Four AA cells, up to 14.5 x 50.5, lie side by side in a toy's belly, alternating in direction. This box holds them, open below. Datum: x from the mid-plane, y rearward from the axle, z from the floor.

The body seats its corners at z 26.1 in a pocket 61.8 wide, y 20.2 to 76.6, with hooks over it at z 41.55. A 2.3 screw boss faces inward at x 24, y 68, z 45. Gear units hang down to z 41.8 over its front; the rest is free to z 50. A tail part starts at y 78.5.

The lid has two tabs at x ±11.6 to ±17.6, which pass under the rear wall at z 24.5 to 25.8 and hook over the body's floor, and an M2.5 screw at y 15.7 for an insert 3.5 x 4. Contacts, 0.25 thick, clip over the end walls with 5 mm clips. Springs push with about 5 N per cell. A reversed cell must make no contact. Indoors; 100,000 a year.

A reversed cell decides the ends of the bay. A 1 mm step stands high on the wall beside each plus plate. A cell's narrow nub passes under it, but a flat end meets it and stops about 0.7 mm short of the plate.

The bay is 58.8 mm wide, 53 long and 14 deep, which leaves 2.5 mm for contacts and spring at the longest cell. Low ridges between the cells keep them in line. ABS is tough enough for falls, and the loaded inside corners are rounded.

The box is moulded with its mouth at the parting. Side walls are 1.3 mm and end walls 1.5. Notches in the rims let the clips pass, and ledges 0.5 mm deep outside catch their tips.

The lug for the body's screw is a fork, open upward, because a closed cross hole would need a slide. Two ribs stiffen it. In front, a 7 mm boss on a web takes the insert, and two ramps in the rear wall guide the lid's tabs. The insert's hole is 3.2 mm wide, because in one of 3.5 mm, the width of the insert itself, nothing would grip it and the lid's screw could pull it out. The insert is pressed in hot, so that its knurl sinks 0.15 mm into the ABS all round without cracking the boss.

The model, in FreeCAD:

```python
"""Battery box."""

import FreeCAD as App
import Part
from FreeCAD import Vector
from math import copysign, radians, tan

DRAFT = 1.0
SLOPE = tan(radians(DRAFT))
EASE = 0.6 * SLOPE  # the draft of ribs, bosses and holes
SCREW_CLEAR = 2.5
BELLY_Z = 21.3
CELL_PITCH = 14.6
BAY_X, BAY_Y, BAY_L, BAY_DEEP, BAY_WALL, BAY_END, BAY_ROOT = 29.4, 48.4, 53, 14, 1.3, 1.5, 0.65
BAY_Z = BELLY_Z + 4.8  # where the box stands on the crowned belly
LANES = [CELL_PITCH * (1.5 - k) for k in range(4)]
BAY_TOP = BAY_Z + BAY_DEEP + BAY_WALL
BAY_SCREW, BAY_LUG_X = (68, BAY_TOP + 3.6), (22, 24)  # y, z: a forked lug on the box is screwed to the left shell
LID_TAB = (11.6, 17.6)
TAB_RAMP = (2.1, 1.2)
LID_SCREW_Y = BAY_Y - BAY_L / 2 - 6.2
LID_SCREW_D = 2.5
INSERT_D, INSERT_L, INSERT_HOLE = 3.5, 4, 3.2  # M2.5 brass insert, and the narrower hole that its knurl grips
STRIP, STRIP_R, CONTACT_Z = 0.25, 0.5, BAY_Z + 0.3
CLIP_W = 5
CLIP_LEG = 6
LEDGE = 0.5
GUARD = 1  # a step over each plus plate keeps the flat end of a reversed cell off it


def prism(points, along, start, end):
    """A polygon drawn out along an axis. Its points are (y, z) along "x", (x, z) along "y" and (x, y) along "z"."""
    k = "xyz".index(along)
    corners = [Vector(*p[:k], start, *p[k:]) for p in points]
    face = Part.Face(Part.makePolygon(corners + corners[:1]))
    return face.extrude(Vector(*[(end - start) * (i == k) for i in range(3)]))


def block(x0, x1, y0, y1, z0, z1):
    """A box between two corners."""
    return Part.makeBox(x1 - x0, abs(y1 - y0), z1 - z0, Vector(x0, min(y0, y1), z0))


def post(along, at, start, end, d, d_end=None):
    """A round post or hole along an axis, d across at start; it narrows toward end by its draft unless d_end is given."""
    k = "xyz".index(along)
    d_end = d - abs(end - start) * 2 * EASE if d_end is None else d_end
    base = Vector(*at[:k], start, *at[k:])
    axis = Vector(*[copysign(1, end - start) * (i == k) for i in range(3)])
    if abs(d - d_end) < 1e-6:
        return Part.makeCylinder(d / 2, abs(end - start), base, axis)
    return Part.makeCone(d / 2, d_end / 2, abs(end - start), base, axis)


def fin(x0, x1, y0, y1, start, end, lean=EASE):
    """A rectangular rib or pocket drawn out along z, which narrows from start to end."""
    sections = []
    for z, by in ((start, 0), (end, abs(end - start) * lean)):
        corners = [Vector(x0 + by, y0 + by, z), Vector(x1 - by, y0 + by, z),
                   Vector(x1 - by, y1 - by, z), Vector(x0 + by, y1 - by, z)]
        sections.append(Part.makePolygon(corners + corners[:1]))
    return Part.makeLoft(sections, True, True)


def outline(z):
    """The rounded outline of the box at a height, drawn in by its draft."""
    by = (z - BAY_Z) * EASE
    r = BAY_WALL + BAY_ROOT - by
    x, y = BAY_X + BAY_WALL - by - r, BAY_L / 2 + BAY_END - by - r
    arcs = [Part.makeCircle(r, Vector(sx * x, BAY_Y + sy * y, z), Vector(0, 0, 1), 90 * k, 90 * k + 90)
            for k, (sx, sy) in enumerate([(1, 1), (-1, 1), (-1, -1), (1, -1)])]
    edges = []
    for k, arc in enumerate(arcs):
        edges += [Part.LineSegment(arcs[k - 1].Vertexes[-1].Point, arc.Vertexes[0].Point).toShape(), arc]
    return Part.Wire(edges)


def both_ways(half):
    """A polygon from its half on +x."""
    return half + [(-x, v) for x, v in reversed(half) if x]


def pair(solid):
    """A feature and its mirror image."""
    return [solid, solid.mirror(Vector(0, 0, 0), Vector(1, 0, 0))]


def minus_ends():
    """Each lane, and the end of the bay at which its cell has its minus pole."""
    return [(x, (-1) ** k) for k, x in enumerate(LANES)]


def bay_notches():
    """The hole for the lid's insert, the ramps over the lid's tabs, and the notches in which the contacts clip over the end walls."""
    rear, (mouth, end), at = BAY_Y + BAY_L / 2, TAB_RAMP, (0, LID_SCREW_Y)
    ramp = [(rear - 0.2, BAY_Z - 1), (rear - 0.2, BAY_Z + mouth), (rear + BAY_END + 0.1, BAY_Z + end), (rear + BAY_END + 0.1, BAY_Z - 1)]
    out = [post("z", at, BAY_Z - 0.2, BAY_Z + INSERT_L, INSERT_HOLE, INSERT_HOLE),
           post("z", at, BAY_Z, BAY_Z + INSERT_L + 1.5, LID_SCREW_D + 0.4),
           *pair(prism(ramp, "x", LID_TAB[0] - 0.4, LID_TAB[1] + 0.4))]
    for end in (1, -1):
        wall, z = BAY_Y + end * (BAY_L + BAY_END) / 2, CONTACT_Z + STRIP
        notch = [(wall + u, z + v) for u, v in both_ways([(0.9, -1), (0.9, 0.65), (0.25, 0)])]
        out += [prism(notch, "x", x - CLIP_W / 2 - 0.2, x + CLIP_W / 2 + 0.2) for x in LANES]
    return out


def bay_room():
    """The room for the cells, with a ridge between each two and rounded corners."""
    front, rear, top = BAY_Y - BAY_L / 2, BAY_Y + BAY_L / 2, BAY_Z + BAY_DEEP
    room = fin(-BAY_X, BAY_X, front, rear, BAY_Z, top)
    room = room.cut([fin(x - 0.9, x + 0.9, front + 5, rear - 5, top + 0.1, top - 3.6, 0.12) for x in (-CELL_PITCH, 0, CELL_PITCH)])
    ceiling = [e for e in room.Edges if abs(e.CenterOfMass.z - top) < 0.01]
    corners = [e for e in room.Edges if abs(e.CenterOfMass.x) > BAY_X - 1 and e.BoundBox.ZLength > BAY_DEEP / 2]
    return room.makeFillet(BAY_ROOT, ceiling + corners)


front, top = BAY_Y - BAY_L / 2, BAY_Z + BAY_DEEP
box = Part.makeLoft([outline(BAY_Z), outline(BAY_TOP)], True, True)
box = box.makeFillet(BAY_WALL, [e for e in box.Edges if abs(e.CenterOfMass.z - BAY_TOP) < 0.01])
box = box.cut(bay_room())
# the guards at the plus ends of the cells
guards = []
for x, end in minus_ends():
    wall = BAY_Y - end * BAY_L / 2
    guards.append(block(x - 3, x + 3, wall, wall + end * GUARD, top - 2.7, top))
box = box.fuse(guards)
# ledges for the contacts' clips
for end in (1, -1):
    heights = (CONTACT_Z + STRIP + STRIP_R + CLIP_LEG, top + BAY_WALL + 0.1)
    floor = [(BAY_Y + end * (BAY_L / 2 + BAY_END - LEDGE - (z - BAY_Z) * EASE), z) for z in heights]
    groove = floor + [(y + end, z) for y, z in reversed(floor)]
    box = box.cut([prism(groove, "x", x - CLIP_W / 2 - 0.2, x + CLIP_W / 2 + 0.2) for x in LANES])
# boss and web for the lid's insert
box = box.fuse([post("z", (0, LID_SCREW_Y), BAY_Z, BAY_Z + INSERT_L + 1.5, 2 * INSERT_D),
                fin(-1.2, 1.2, LID_SCREW_Y, front - 0.5, BAY_Z, BAY_Z + INSERT_L + 1)])
# the forked lug that is screwed to the left shell, and a rib at each side of it
(y, z), (inner, outer) = BAY_SCREW, BAY_LUG_X
lug = prism([(y - 4.2, top + 0.5), (y + 4.2, top + 0.5), (y + 3.4, z + 2.4), (y - 3.4, z + 2.4)], "x", inner, outer)
lug = lug.common(fin(inner, outer, 0, 90, top, z + 3))
ribs = [prism([(inner - 3, top + 0.5), (inner + 0.5, top + 0.5), (inner + 0.5, z + 1)], "y", y + way * 2.5, y + way * 3.4) for way in (1, -1)]
box = box.fuse([lug, *ribs]).removeSplitter()
box = box.cut([post("x", BAY_SCREW, inner - 1, outer + 1, SCREW_CLEAR, SCREW_CLEAR),
               block(inner - 1, outer + 1, y - SCREW_CLEAR / 2, y + SCREW_CLEAR / 2, z, z + 4)])
box = box.cut(bay_notches())

result = box.removeSplitter()
Part.show(result)
```
